A blotter's loose lid carries the upper electrode and is lifted off by hand for each run. Datum: centre of its top face, y to the rear.

Below it is a slab 250 x 264 mm. A wall 6 mm thick stands against the slab's front edge and one of 4 mm against the rear, both 250 mm wide and rising past the lid, which they guide. Turned round, it must not close. Two M6 screws with 14 mm heads, at (±115, 0), press down with 125 N each. A 12 mm block, 236 x 209 mm, is cemented under the middle; its edge comes within 5 mm of each screw's axis. A bush with a 14.8 mm spigot and 20 mm head goes in at (-87, -121). At its lowest the top face is 42.9 mm above the bench. Fingers need a hold at the sides. Expect methanol splashes. 300 a year.

I bend one 4 mm acrylic sheet into a shallow channel, 262 mm wide and 296 mm long. The block takes the bending, so 4 mm is enough under the screw heads. The side flanges clear the slab by 2 mm and stop 2.9 mm above the bench. Each has a finger recess 10 mm deep, with an arc-shaped slot above it.

The front slot is 7.5 mm wide and the rear one 5 mm. The 6 mm wall can't enter the rear slot, which keys the lid. Both are 253 mm long, so their ends run into the bends. They're therefore routed after bending, together with the holes, in one set-up.

The screw holes are 8 mm, 1 mm clear all round. Sideways play on the walls is 1.5 mm, so the lid may need a nudge before a screw starts.

The blank is laser-cut, bent hot over a form with a 4 mm inside radius, and annealed against crazing after the routing.

CAD program (build123d, mm):

```python
"""Lid."""

from build123d import *

WIDTH = 250
DEPTH = 264
FRONT_T, REAR_T = 6, 4  # extruded sheet, within 5%; the front wall doesn't enter the rear slot, which keys the lid
CLAMP_X = 115
ANODE_PIN = (-87, -121)  # under the lead bush, inside a collar that keeps spills out
LID_W, LID_L, LID_H, LID_T = 262, 296, 40, 4
BEND_R, FLANGE_R = 4, 5
SLOT_L, SLOT_R = WIDTH + 3, 2
FRONT_SLOT_W, REAR_SLOT_W = FRONT_T + 1.5, REAR_T + 1
CLAMP_HOLE = 8
RECESS_R, RECESS_DEPTH = 50, 10
ARC_R, ARC_W, ARC_ANGLE = 67, 6, 75
BUSH_SEAT = 15
LID_R = BEND_R + LID_T
CLAMPS = [(-CLAMP_X, 0), (CLAMP_X, 0)]


def flange_outline():
    """One flange, from its tip at y = 0 up to the lid's top."""
    with BuildSketch() as outline:
        Rectangle(LID_L, LID_H, align=(Align.CENTER, Align.MIN))
        fillet(outline.vertices().group_by(Axis.Y)[0], FLANGE_R)
        with Locations((0, RECESS_DEPTH - RECESS_R)):  # finger recess
            Circle(RECESS_R, mode=Mode.SUBTRACT)
        SlotArc(CenterArc((0, RECESS_DEPTH - RECESS_R), ARC_R, 90 - ARC_ANGLE / 2, ARC_ANGLE, mode=Mode.PRIVATE), ARC_W, mode=Mode.SUBTRACT)
    return outline.sketch


def wall_slots():
    with BuildSketch() as slots:
        with Locations((0, -(DEPTH + FRONT_T) / 2)):
            RectangleRounded(SLOT_L, FRONT_SLOT_W, SLOT_R)
        with Locations((0, (DEPTH + REAR_T) / 2)):
            RectangleRounded(SLOT_L, REAR_SLOT_W, SLOT_R)
    return slots.sketch


with BuildPart() as lid:
    with BuildSketch(Plane.XZ) as section:
        Rectangle(LID_W, LID_H, align=(Align.CENTER, Align.MAX))
        with Locations((0, -LID_T)):
            Rectangle(LID_W - 2 * LID_T, LID_H, align=(Align.CENTER, Align.MAX), mode=Mode.SUBTRACT)
        fillet(section.vertices().group_by(Axis.Y)[-1], LID_R)
        fillet(section.vertices().filter_by_position(Axis.Y, -LID_T - 0.1, -LID_T + 0.1), BEND_R)
    extrude(amount=LID_L / 2, both=True)
    extrude(Plane.YZ.shift_origin((0, 0, -LID_H)) * flange_outline(), LID_W, both=True, mode=Mode.INTERSECT)
    extrude(wall_slots(), -LID_R, mode=Mode.SUBTRACT)
    with Locations(*CLAMPS):
        Hole(CLAMP_HOLE / 2)
    with Locations(ANODE_PIN):
        Hole(BUSH_SEAT / 2)

result = lid.part
```
